Datum: the top face of a bioreactor's lid, on the axis of its exhaust port.
- Job: press the foot of an exhaust cooler into the port, and let it go for cleaning.
- Port thread: M16 x 2, full to 9.5 mm below the datum.
- The cooler's foot is a ring 13.5 mm across, its top face 6.8 mm below the datum. A 10 mm tube rises from it, straight up to 18.5 mm above the datum, where it bends. The pressing part must be on the tube before the foot is welded on, and stay free to turn.
- The cooler weighs about 0.3 kg, 35 mm off the axis: 0.1 N m.
- Steam at 121 °C.
- 300 a year.

The tube runs through the middle, so the answer is a hollow screw, turned from 316L bar and passivated.

Its 10.2 mm bore turns freely on the tube. The lower end has a 1.3 mm chamfer, which leaves a face 13.4 mm across, matched to the 13.5 mm ring it presses. It engages over the upper 6.8 mm of the port, less that chamfer, which is ample for a tilting load of 0.1 N m.

The hexagon is 14 mm across flats, so it can be milled from the 16 mm body without a larger head and still leaves 1.9 mm of wall. It starts 4.7 mm above the lid, within a spanner's reach.

At 20.5 mm long, the screw ends 13.7 mm above the lid. That leaves almost 5 mm below the tube's bend for backing it off; turned further, it lifts the cooler out with it.

CAD program (OpenSCAD, mm):

```openscad
// Condenser screw. z = 0 is its lower end, 6.8 mm below the lid's top face when it is tight; z points up.

$fn = 96;

VENT = 16;
GAS_D = 10;
GAS_HOLE = GAS_D + 0.2;
VENT_SCREW = [[VENT, 0, 1.3], [VENT, 20.5, 0.8]];  // diameter, z, chamfer
VENT_SCREW_AF = 14;
VENT_SCREW_HEX = 11.5;
eps = 0.01;

// Half the section of a turned piece, with its chamfers.
module section(outline) {
    bottom = outline[0];
    top = outline[1];
    polygon([
        [0, bottom[1]],
        [bottom[0] / 2 - bottom[2], bottom[1]],
        [bottom[0] / 2, bottom[1] + bottom[2]],
        [top[0] / 2, top[1] - top[2]],
        [top[0] / 2 - top[2], top[1]],
        [0, top[1]]
    ]);
}

// What is milled away to leave a hexagon.
module flats(af, z0, z1) {
    translate([0, 0, z0])
        linear_extrude(z1 - z0 + eps)
            difference() {
                circle(af);
                circle(af / 2 / cos(30), $fn = 6);
            }
}

difference() {
    rotate_extrude() section(VENT_SCREW);
    flats(VENT_SCREW_AF, VENT_SCREW_HEX, VENT_SCREW[1][1]);
    translate([0, 0, -eps])
        cylinder(h = VENT_SCREW[1][1] + 2 * eps, r = GAS_HOLE / 2);
}
```
